- Turns a leaf chain over the top of a lift ram.
- Datum: pulley axis and its middle plane.
- The chain is 12 thick and up to 20 wide. Its two runs hang 52 mm from the axis on either side, and each pulls with up to 6.9 kN.
- It turns on a fixed 25 mm pin, through a bought plain bush 25 x 28 x 25, at about 9 rpm during a lift.
- To one side a cable sheave begins 14.3 from the middle plane; to the other, a steel cheek begins at 15.
- A keeper bar overhead leaves a radius of 59.
- Indoor use, no regular greasing.
- Two in each truck: 300 a year.

The chain fixes the groove: 52 less half its thickness gives a root radius of 46 mm, so both runs hang straight down to their anchors. The groove is 21 wide for the 20 mm chain.

The rims reach 112 mm in diameter. That makes them 10 mm deep, almost the chain's thickness, and leaves 3 mm under the keeper bar, so a slack chain cannot climb out. The pulley is 28 mm wide, with 3.5 mm rims, and clears the sheave by 0.3 and the cheek by 1 mm.

Leaf chain rolls on the root with its plates' edges, so I use C45 instead of plastic. The bush is pressed into the 28 mm bore. It carries 13.7 kN on 25 x 25 mm, or 22 MPa, at very low speed.

Rim, groove and bore are turned from a sawn disc in one set-up, which keeps the root true to the bore.

The model, in OpenSCAD:

```openscad
// Chain pulley.

$fn = 192;

PULLEY_D = 112;
PULLEY_W = 28;
CHAIN_R = 52;
CHAIN_T = 12;

// Revolves a profile of (radius, z) about the z axis.
module lathe(profile) {
    rotate_extrude() polygon(profile);
}

function sheave(width, root, slot, bore) =
    let (r = PULLEY_D / 2, w = width / 2)
    [
        [bore / 2 + 0.5, -w],
        [r - 0.5, -w],
        [r, 0.5 - w],
        [r, -slot / 2],
        [root, -slot / 2],
        [root, slot / 2],
        [r, slot / 2],
        [r, w - 0.5],
        [r - 0.5, w],
        [bore / 2 + 0.5, w],
        [bore / 2, w - 0.5],
        [bore / 2, 0.5 - w]
    ];

CHAIN_PULLEY = sheave(PULLEY_W, CHAIN_R - CHAIN_T / 2, 21, 28);

lathe(CHAIN_PULLEY);
```
